A moulded HDPE spray tank with a 3.2 mm wall has a flat seat with a 133 mm hole, and needs a neck there to take a screw cap. The cap has an internal thread of 150 mm diameter and 4 mm pitch, and its skirt reaches 27 mm below its roof. Under the roof lies a soft rubber ring, 6 mm thick, from 126 to 149 mm in diameter. An operator in gloves must be able to close the cap tight by hand. The tank is filled through the neck, which must leave at least 110 mm clear. The joint to the tank has to stay tight against farm chemicals. Fifty are needed a year.

To seal to an HDPE tank for good, the neck is HDPE too and is welded on. I turn it from thick tube, since 50 a year won't pay for a mould.

A spigot 132 mm across and 3 mm deep centres it in the hole. Outside that, a flat ring 9 mm wide is the weld face. The outside is 150 mm for the cap's thread, and the 126 mm bore leaves more than the 110 mm asked.

The neck is 26 mm high, so the cap's skirt stops short of the tank when the rubber is squeezed. Bevels 3 mm deep narrow the top to a 1.5 mm lip at 138 mm diameter, in the middle of the rubber ring. The lip presses on π x 138 x 1.5 = 650 mm². The full 12 mm wall would press on about 5000 mm², too much for a gloved hand to squeeze.

The part in FreeCAD (millimetres):

```python
"""Filler neck."""

import FreeCAD as App
import Part
from FreeCAD import Vector

NECK_D = 150
NECK_H = 26
NECK_WALL = 12
NECK_SPIGOT = 3
NECK_LAND = 1.5
NECK_BEVEL = 3


def turned(profile):
    """A profile of (radius, height), turned about the Z axis."""
    points = [Vector(r, 0, z) for r, z in profile]
    face = Part.Face(Part.makePolygon(points + points[:1]))
    return Part.makeSolid(face.revolve(Vector(0, 0, 0), Vector(0, 0, 1), 360))


def neck_seat(neck_d):
    return neck_d - 2 * NECK_WALL + 7


def neck_profile(d, height):
    """A threaded ring on a spigot, from the face that is welded to the tank."""
    r, lip, bore, spigot = d / 2, (d - NECK_WALL) / 2, d / 2 - NECK_WALL, neck_seat(d) / 2 - 0.5
    return [(bore, -NECK_SPIGOT), (spigot, -NECK_SPIGOT), (spigot, 0), (r, 0), (r, height - NECK_BEVEL), (lip + NECK_LAND / 2, height), (lip - NECK_LAND / 2, height), (bore, height - NECK_BEVEL)]


neck = turned(neck_profile(NECK_D, NECK_H))

result = neck
Part.show(result)
```
